Plain bearing for the track wheels of a small crawler, two to a hub, the same for all wheels. Distances are from the hub's middle plane.

The wheel turns and the axle stands still. The wheel's seat is a ground 36 mm bore from 5 to 23 mm out; beyond it the hub opens to 43 mm diameter for another 2 mm. The hardened journal is 29.94 mm thick and should have about 0.06 mm of play. A fixed collar with a flat face of 35 mm outside diameter stands 25.2 mm out. It takes side forces of 1 kN.

Radial load per bearing: 1.5 kN at 83 rpm in the rollers; in the idlers 9 kN at 36 rpm, and 13 kN in a blow. Oil stands up to the axis in a chamber between the two bearings. It must also reach the collar's face and the seal beyond. 6,000 a year.

Slow turning under high load, with oil always there, suits a plain bush in phosphor bronze. With 19 mm bearing on the journal, the idler's 9 kN makes 16 MPa at under 0.06 m/s, and a blow makes 23 MPa.

Side forces need a face too, so the bush has a flange, 42 in diameter and 2 thick. It ends 25 mm out and leaves 0.2 mm to the collar. At 1 kN the ring in contact sees about 5 MPa.

Seat, flange and bore are turned in one chucking, so they run true. The outside is 36.08 for a press fit. The bore is made 30.06, as pressing in closes it to about 30.

Two grooves opposite each other, 3 mm wide and nearly 0.8 deep, run the whole length. They carry oil from the chamber to the thrust face and the seal. One stroke of a broach cuts both.

CAD program (OpenSCAD, mm):

```openscad
// Hub bush. Two grooves lead the oil through the bore to the thrust face and the seal.
//
// z = 0 is the flange's inner face, 23 mm out from the hub's middle plane; z points outward.

$fn = 192;
eps = 0.01;

LEAD_IN = 1;
JOURNAL_D = 30;
OIL_GROOVE_W = 3;
OIL_GROOVE_DEPTH = 0.8;
BUSH_D = 36;
BUSH_L = 18;
BUSH_FLANGE_D = 42;
BUSH_FLANGE_T = 2;
BUSH_PRESS = 0.08;
BUSH_BORE = JOURNAL_D + 0.06;  // closes to the journal's nominal size as the bush is pressed in

module bush_body() {
    r_bore = BUSH_BORE / 2;
    r_bush = (BUSH_D + BUSH_PRESS) / 2;
    r_flange = BUSH_FLANGE_D / 2;
    c = LEAD_IN / 2;

    rotate_extrude()
        polygon([
            [r_bore + c, -BUSH_L],
            [r_bush - c, -BUSH_L],
            [r_bush, -BUSH_L + c],
            [r_bush, 0],
            [r_flange, 0],
            [r_flange, BUSH_FLANGE_T],
            [r_bore + c, BUSH_FLANGE_T],
            [r_bore, BUSH_FLANGE_T - c],
            [r_bore, -BUSH_L + c]
        ]);
}

difference() {
    bush_body();
    // oil grooves, on both sides of the bore
    cube([JOURNAL_D + 2 * OIL_GROOVE_DEPTH, OIL_GROOVE_W, 2 * (BUSH_L + eps)], center = true);
}
```
